The front of a floor robot rests on a swivelling caster, and this piece holds its roller, 22 mm wide and 24 mm in diameter, crowned to 19.6 mm at its ends, on a steel pin 3 mm thick and 30 mm long, 12 mm above the floor. It swivels together with a vertical 5 mm steel stem, which has a 7 mm head at its lower end, inside a round socket 49 mm wide whose roof is 32.3 mm above the floor. The caster carries about 6 N, and 50 N when someone leans on the robot; at a door sill up to 15 mm high, far more than the roller can climb, the drive wheels push with up to 23 N. It runs dry among hair and grit, and 200,000 are needed a year.

The roller cannot climb a 15 mm sill, so the fork has to do it. Its front is a 38° ramp that starts 5.5 mm above the floor and reaches about 18 mm. With friction, lifting 6 N up it takes roughly 6 × tan(38° + 15°) = 8 N. The roller then climbs the last 5.5 mm itself, which takes 6 × tan 57° = 9 N, where cos 57° = (12 − 5.5) / 12. Both are well within the 23 N available.

The body is a round bowl 44 mm across, which leaves 2.5 mm to the socket and few corners for hair. The roller trails the stem by 10 mm. The middle of its back then reaches 10 + 12 = 22 mm, level with the bowl. Its ends reach √(11² + 19.8²) = 22.7 mm, which leaves 1.8 mm to the socket.

Acetal slides well on the socket's roof and is tough enough for knocks. It is injection moulded, hollow above and parted at the bowl's waist. The bowl's wall is 1.8 mm, thinning to 1.45 mm at the rim, and the walls round the roller are 2 mm. Two ribs carry the pin and leave the roller 0.4 mm on each side. Under 50 N the pin presses on its bores with 50 / (2 × 3.5 × 3) = 2.4 MPa. The bores are 4.92 and 2.92 mm, so stem and pin press in.

The model, in CadQuery:

```python
"""Caster fork."""

import math
import cadquery as cq

WALL = 2
SLIGHT = 0.55
CASTER_TRAIL = 10
CASTER_D = 24
CASTER_W = 22
FORK_D = 44
STEM_D = 5
CASTER_PIN_D = 3
Z_FORK_WAIST = 19
Z_FORK_ROOF = 25
Z_SOCKET = 32.3
Z_FORK, Z_FORK_KNEE, FORK_NOSE_R, FORK_RAMP, ROLLER_ROOM = 5.5, 12.5, 16, 38, 26


def sin(angle):
    return math.sin(math.radians(angle))


def tan(angle):
    return math.tan(math.radians(angle))


def fork_body(inset=0):
    """A bowl, its front cut to a ramp that rides up a threshold."""
    r, low = FORK_D / 2 - inset, Z_FORK + inset
    top = Z_FORK_ROOF + WALL
    heel = (r - 9.5 + inset * 0.6, low)
    knee = (r - 0.8, Z_FORK_KNEE + inset / 2)
    profile = (
        cq.Sketch()
        .polygon([
            (0, low),
            heel,
            knee,
            (r, Z_FORK_WAIST),
            (r + (0.15 if inset else -0.2), top),
            (0, top),
            (0, low),
        ])
        .vertices(cq.selectors.NearestToPointSelector((*heel, 0)))
        .fillet(6)
        .reset()
        .vertices(cq.selectors.NearestToPointSelector((*knee, 0)))
        .fillet(4)
        .reset()
    )
    bowl = cq.Workplane("XZ").placeSketch(profile).revolve(360, (0, 0, 0), (0, 1, 0))

    foot = FORK_NOSE_R - 2 / tan(FORK_RAMP) - inset / sin(FORK_RAMP)
    ramp = (
        cq.Workplane("XZ", origin=(0, -CASTER_TRAIL, 0))
        .polyline([
            (0, Z_FORK - 2),
            (foot, Z_FORK - 2),
            (foot + 30 / tan(FORK_RAMP), Z_FORK + 28),
            (0, Z_FORK + 28),
        ])
        .close()
        .revolve(360, (0, 0, 0), (0, 1, 0))
    )
    return bowl.intersect(ramp)


def roller_room(grow=0):
    half, back, r = ROLLER_ROOM / 2 + grow, 4 + grow, 9 + grow
    return (
        cq.Workplane("XY", origin=(0, 0, 3))
        .moveTo(-half, -FORK_D)
        .lineTo(half, -FORK_D)
        .lineTo(half, back - r)
        .tangentArcPoint((half - r, back), relative=False)
        .lineTo(-half + r, back)
        .tangentArcPoint((-half, back - r), relative=False)
        .close()
        .extrude(Z_FORK_ROOF + grow - 3, taper=SLIGHT)
    )


def make_caster_fork():
    body = fork_body()
    fork = body.cut(fork_body(1.8).cut(roller_room(WALL))).cut(roller_room())

    # they carry the pin and keep the roller in the middle
    rib_in, rib_out = CASTER_W / 2 + 0.4, ROLLER_ROOM / 2 + 0.5
    rib_x = (rib_in + rib_out) / 2
    ribs = (
        cq.Workplane("YX", origin=(0, -CASTER_TRAIL, Z_FORK_ROOF + 0.5))
        .pushPoints([(0, rib_x), (0, -rib_x)])
        .rect(2 * 2.9, rib_out - rib_in)
        .extrude(Z_FORK_ROOF + 0.5 - (CASTER_D / 2 - 2.8), taper=SLIGHT)
    )
    fork = fork.union(ribs.intersect(body))

    boss = (
        cq.Workplane("XY", origin=(0, 0, Z_FORK_ROOF + WALL))
        .circle((STEM_D + 4) / 2)
        .extrude(Z_SOCKET - 0.05 - Z_FORK_ROOF - WALL, taper=SLIGHT)
    )
    socket = (
        cq.Workplane("XY", origin=(0, 0, Z_FORK_ROOF))
        .circle((STEM_D - 0.08) / 2)
        .extrude(Z_SOCKET - Z_FORK_ROOF)
    )
    pin = (
        cq.Workplane("YZ")
        .center(-CASTER_TRAIL, CASTER_D / 2)
        .circle((CASTER_PIN_D - 0.08) / 2)
        .extrude(FORK_D / 2, both=True)
    )
    return fork.union(boss).cut(socket).cut(pin)


result = make_caster_fork()
```
